A soft lithium pack, 138 x 40 mm and 290 g, is strapped down on a metal tray in a small robot. We need something between the two, 1,000 a year.

The tray's floor is flat over 133 x 32 mm; beyond that, its ends curve upwards. Four screw heads with hexagon sockets lie flush in the floor, and their edges must not mark the pack's thin film. The pack should not creep under its strap when the robot starts and stops, and the strap should stay tight if the pack's thickness changes a little. The part has to stay in the tray when the pack is changed. Dry rooms.

Foam answers all of this: it bridges the screw sockets, grips the film and keeps some spring under the strap. I choose self-adhesive strip, so it stays in the tray without any other fixing, and cut it with a steel-rule die, a cheap tool for 1,000 pieces.

It is 3 mm thick, 32 mm wide like the tray's floor, and 130 mm long. That stops it 1.5 mm short of the curve at each end, so it lies flat and doesn't lift at the tips. The corners are rounded to 3 mm, as sharp ones peel first.

The part in FreeCAD (millimetres):

```python
"""Battery pad."""

import FreeCAD as App
import Part
from FreeCAD import Vector

TRAY_W = 32
PAD_L, PAD_T, PAD_R = 130, 3, 3  # foam

pad = Part.makeBox(PAD_L, TRAY_W, PAD_T, Vector(-PAD_L / 2, -TRAY_W / 2, 0))
upright = [
    e for e in pad.Edges
    if abs(e.Vertexes[0].Z - e.Vertexes[1].Z) > PAD_T / 2
]
result = pad.makeFillet(PAD_R, upright)

Part.show(result)
```
